A thin steel strip covers the slot of a linear axis. At each end of the moving driver, a guide lifts it off the profile and lays it back. Positions: x from the driver's middle, h in front of the profile's face.

- Strip: 10 × 0.15 mm. Its inner face is at h −0.6 beyond x 52 and at h 2.9 within x 26. On the profile it lies in a recess 10.6 mm wide.
- Driver: ends at x 52.5, 18 mm high, its back at h 0.5. An opening 14 mm wide runs from x 24 to the end, with its roof at h 5.5, and at h 7 from x 40. A 3 mm hole, 5 deep, is in the roof at x 49. Within x 24 the strip passes through a tunnel 11 mm wide, from h 2.5 to 5.5.
- The driver's 4.6 mm neck runs in the profile's 5.4 mm slot and must not touch it.
- A felt cord, 3 × 10.4, wipes the strip at x 52.
- A new strip, pushed in from one end, must find its own way through.
- 0.5 m/s, 10 million double strokes, dust.
- 3,000 a year.

The guide rubs on steel for life and has many small surfaces, which suits moulded acetal.

It is a frame 13.7 mm wide with 1.4 mm cheeks. A rounded crown near x 30 to 33 carries the strip at the top of its lift. A shoe at the outer end stays 0.3 mm above the strip where it lies flat again.

Two ramps thread a new strip. The inner one starts 0.6 mm below the strip, down in the slot, and leads its end up to the crown. The outer one turns an end coming from the tunnel down to the profile.

The inner ramp stands on two ribs, about 5 mm over both in the slot. They meet the slot's flanks before the 4.6 mm neck can.

A 2.8 mm pocket grips the felt and presses it 0.4 mm onto the strip. A 3.1 mm peg holds the guide in the driver, and a 2 mm plate covers the driver's end.

The model, in FreeCAD:

```python
"""Strip guide. The guide for the driver's +x end, in the driver's coordinates: a frame that lifts the strip over its crown and lays it back under its shoe.

A strip's end that is pushed in rides up the inner ramp into the tunnel, and the other guide's outer ramp turns it down again.

x runs from the driver's middle, z across the strip from its middle. y = 0 lies 22.5 behind the profile's face and -y points to the front: h = -22.5 - y."""

import math
import FreeCAD as App
import Part
from FreeCAD import Vector

SIDE = 45
HALF = SIDE / 2
RECESS_DEPTH = 0.6
STRIP_Y = -HALF + RECESS_DEPTH  # the face that the cover strip lies on
LEAD_IN = 0.5
DRIVER_L, DRIVER_H = 105, 18
TUNNEL_FLOOR_Y = -25
TUNNEL_ROOF_Y = -28
OPENING_W = 14
STEP_Y = -29.5
PEG_D, PEG_X, PEG_SEAT_L, PEG_GRIP = 3, 49, 5, 0.1  # holds a strip guide
STRIP_W = 10
STRIP_T = 0.15
STRIP_LIFT, LIFT_START, LIFT_END = 3.5, 26, 52  # from the driver's middle
LIFT_ANGLE = 2 * math.atan(STRIP_LIFT / (LIFT_END - LIFT_START))
LIFT_R = (LIFT_END - LIFT_START) / 2 / math.sin(LIFT_ANGLE)
GUIDE_PLATE_T, GUIDE_FRONT_Y = 2, -39
GUIDE_PLAY, GUIDE_WALL, SHOE_GAP = 0.15, 1.4, 0.3
GUIDE_PARTING_Y = TUNNEL_FLOOR_Y - GUIDE_PLAY
GUIDE_BACK_Y = -HALF - SHOE_GAP
CROWN_START, CROWN_CREST, CROWN_END, CROWN_LEAD_Y = 28.5, 30, 33, -24.5
RIB_T, RIB_SPAN, RIB_END_Y = 1.3, 5.1, -17
RIB_NOSE = (40, STRIP_Y + 0.6)  # the inner ramp begins down in the slot
RAMP_TOP, RAMP_FOOT = (41.5, TUNNEL_ROOF_Y - 0.6), (49.4, GUIDE_BACK_Y)  # the outer ramp
WIPER_D, WIPER_L, WIPER_SQUEEZE, WIPER_POCKET_W = 3, 10.4, 0.4, 2.8
WIPER_Y = STRIP_Y - STRIP_T + WIPER_SQUEEZE - WIPER_D / 2
DRAFT, MOULD_R = 0.7, 0.4


def prism(points, half_width):
    """A solid from its outline (x, y), half_width to each side of z = 0."""
    corners = [Vector(x, y, -half_width) for x, y in points]
    return Part.Face(Part.makePolygon(corners + corners[:1])).extrude(Vector(0, 0, 2 * half_width))


def drafted(x, z, length, width, start_y, end_y):
    """A block with its low corner at x, z that narrows by DRAFT on all sides from start_y to end_y."""
    sections = []
    for y, inset in ((start_y, 0), (end_y, abs(end_y - start_y) * math.tan(math.radians(DRAFT)))):
        x1, x2, z1, z2 = x + inset, x + length - inset, z + inset, z + width - inset
        sections.append(Part.makePolygon([Vector(x1, y, z1), Vector(x2, y, z1), Vector(x2, y, z2), Vector(x1, y, z2), Vector(x1, y, z1)]))
    return Part.makeLoft(sections, True, True)


def strip_y(x):
    """The cover strip's inner face, x from the driver's middle."""
    if x < (LIFT_START + LIFT_END) / 2:
        return STRIP_Y - STRIP_LIFT + LIFT_R - math.sqrt(LIFT_R**2 - max(x - LIFT_START, 0) ** 2)
    return STRIP_Y - LIFT_R + math.sqrt(LIFT_R**2 - max(LIFT_END - x, 0) ** 2)


def crown_point(x):
    return x, strip_y(x) + 0.02


end, outer = DRIVER_L / 2, OPENING_W / 2 - GUIDE_PLAY
inner, tip, sole = outer - GUIDE_WALL, end + GUIDE_PLATE_T, STRIP_Y - STRIP_T - SHOE_GAP
pocket, head = WIPER_Y - WIPER_D / 2, STEP_Y + GUIDE_PLAY
run = (RAMP_FOOT[0] - RAMP_TOP[0]) / (RAMP_FOOT[1] - RAMP_TOP[1])
peg_r, peg_tip = (PEG_D + PEG_GRIP) / 2, pocket - STEP_Y + PEG_SEAT_L - LEAD_IN

# end plate
plate_front = drafted(end, -DRIVER_H / 2, GUIDE_PLATE_T, DRIVER_H, GUIDE_PARTING_Y, GUIDE_FRONT_Y)
plate_back = Part.makeBox(GUIDE_PLATE_T, GUIDE_BACK_Y - GUIDE_PARTING_Y, DRIVER_H, Vector(end, GUIDE_PARTING_Y, -DRIVER_H / 2))

# cheeks, which stand on the tunnel's roof
cheeks = [
    Part.makeBox(end + 1 - CROWN_START, GUIDE_BACK_Y - TUNNEL_ROOF_Y, GUIDE_WALL, Vector(CROWN_START, TUNNEL_ROOF_Y, z))
    for z in (-outer, inner)
]

# crown, with a lead-in from the tunnel
arc = Part.Arc(*[Vector(*crown_point(x), -inner) for x in (CROWN_CREST, (CROWN_CREST + CROWN_END) / 2, CROWN_END)]).toShape()
lines = Part.makePolygon([
    Vector(x, y, -inner)
    for x, y in (crown_point(CROWN_END), (CROWN_END, GUIDE_BACK_Y), (CROWN_START, GUIDE_BACK_Y), (CROWN_START, CROWN_LEAD_Y), crown_point(CROWN_CREST))
])
crown = Part.Face(Part.Wire([arc] + lines.Edges)).extrude(Vector(0, 0, 2 * inner))

# outer ramp
bend = (RAMP_TOP[0] + GUIDE_WALL + run * (pocket - GUIDE_WALL - head), pocket - GUIDE_WALL)
ramp = prism([RAMP_TOP, (RAMP_TOP[0], head), (RAMP_TOP[0] + GUIDE_WALL, head), bend,
              (end + 1, pocket - GUIDE_WALL), (end + 1, GUIDE_BACK_Y), RAMP_FOOT], inner)
ramp = ramp.makeFillet(2 * MOULD_R, [e for e in ramp.Edges if e.CenterOfMass.distanceToPoint(Vector(*bend, 0)) < 0.01])

# shoe, with a lead-in at each end
shoe = prism([RAMP_FOOT, (tip, GUIDE_BACK_Y), (tip - LEAD_IN, sole), (RAMP_FOOT[0] + run * (sole - GUIDE_BACK_Y), sole)], STRIP_W / 2)

guide = plate_front.multiFuse([plate_back] + cheeks + [crown, ramp, shoe]).removeSplitter()

# pocket for the wiper
wiper = Part.makeBox(WIPER_POCKET_W, WIPER_D, WIPER_L, Vector(LIFT_END - WIPER_POCKET_W / 2, pocket, -WIPER_L / 2))
wiper = wiper.makeFillet(2 * MOULD_R, [e for e in wiper.Edges if abs(e.CenterOfMass.y - pocket) < 0.01 and abs(e.CenterOfMass.z) < 0.01])
guide = guide.cut(wiper)

# two ribs in the slot: the inner ramp, and a tongue that keeps the neck off the slot's flanks
rib_y = crown_point(CROWN_END)[1]
inner_ramp = prism([crown_point(CROWN_END), (RIB_NOSE[0], rib_y), RIB_NOSE], RIB_SPAN)
ribs = [
    drafted(CROWN_CREST, z, RIB_NOSE[0] - CROWN_CREST, RIB_T, rib_y, RIB_END_Y).cut(inner_ramp)
    for z in (-RIB_SPAN / 2, RIB_SPAN / 2 - RIB_T)
]

front = Vector(0, -1, 0)
peg = Part.makeCylinder(peg_r, peg_tip - 1 - LEAD_IN, Vector(PEG_X, pocket - LEAD_IN, 0), front)
peg_end = Part.makeCone(peg_r, peg_r - 0.3, 1, Vector(PEG_X, pocket - peg_tip + 1, 0), front)

result = guide.multiFuse(ribs + [peg, peg_end]).removeSplitter()
Part.show(result)
```
